Background: a water pump leaves the factory with two open pipe ports. Each needs a closure that keeps dirt out and protects the thread until the installer connects the pipe.

Requirements, measured from the port's face:
- The port is Rp 1: 33.25 mm thread diameter, 2.309 mm pitch, 30.3 mm across the thread crests. The face round it is 41 mm across.
- In one of the ports the tip of the pump shaft lies on the axis, 19.5 mm inside. The closure must not touch it.
- It goes in and comes out by hand, without tools, in a few seconds.
- It must stay in place through handling, with nothing standing out that a knock could catch.
- An installer must not overlook it and fit a pipe over it.
- There is no water pressure on it; drops left from testing may wet it.
- It is used once, so it must be cheap. 40,000 are needed a year.

A throwaway closure wanted 40,000 times a year suits injection moulding. I use LDPE, which is cheap, unharmed by water and too soft to damage a steel thread. It is bright red, so that nobody overlooks it.

The cap is a hollow cup that screws into the port. Its thread is 7 mm long, which is 7 / 2.309 = three turns: enough to hold it, and quick to undo. The nose below is at most 29.9 mm across, so it slips through the 30.3 mm thread crests and guides the cap in.

The grip is inside the cup, where nothing can knock it: a rib 7 mm high across the floor, turned with the fingers. That needs depth, so the cup goes 17 mm into the port and stops 2.5 mm short of the shaft tip.

A rim 37 mm across and 1 mm thick rests on the port's face. It stops the cap and covers the thread's mouth. Nose, rib and floor are 0.9 to 1.4 mm thick, so they cool evenly in the mould.

The model, in CadQuery:

```python
"""Transport cap."""

import cadquery as cq

PORT = dict(thread=33.25)  # Rp 1, ISO 7/1
CAP_D, CAP_LEN, CAP_RIM, CAP_THREAD, CAP_RIB = 37, 17, 1, 7, (1.1, 7)  # three turns of moulded thread and a rib to turn it by

r = PORT["thread"] / 2
cap = (
    cq.Workplane("XZ")
    .polyline([
        (0, -CAP_LEN), (r - 1.9, -CAP_LEN), (r - 1.7, -CAP_THREAD - 2), (r, -CAP_THREAD), (r, 0), (CAP_D / 2, 0), (CAP_D / 2 - 0.1, CAP_RIM),
        (r - 1.5, CAP_RIM), (r - 2.5, -1.5), (r - 3.2, 1.4 - CAP_LEN), (0, 1.4 - CAP_LEN),
    ])
    .close()
    .revolve(360, (0, 0, 0), (0, 1, 0))
)
rib = (
    cq.Workplane("XY")
    .workplane(offset=1.4 - CAP_LEN)
    .rect(2 * (r - 2.4), CAP_RIB[0])
    .extrude(CAP_RIB[1], taper=1)
)

result = cap.union(rib)
```
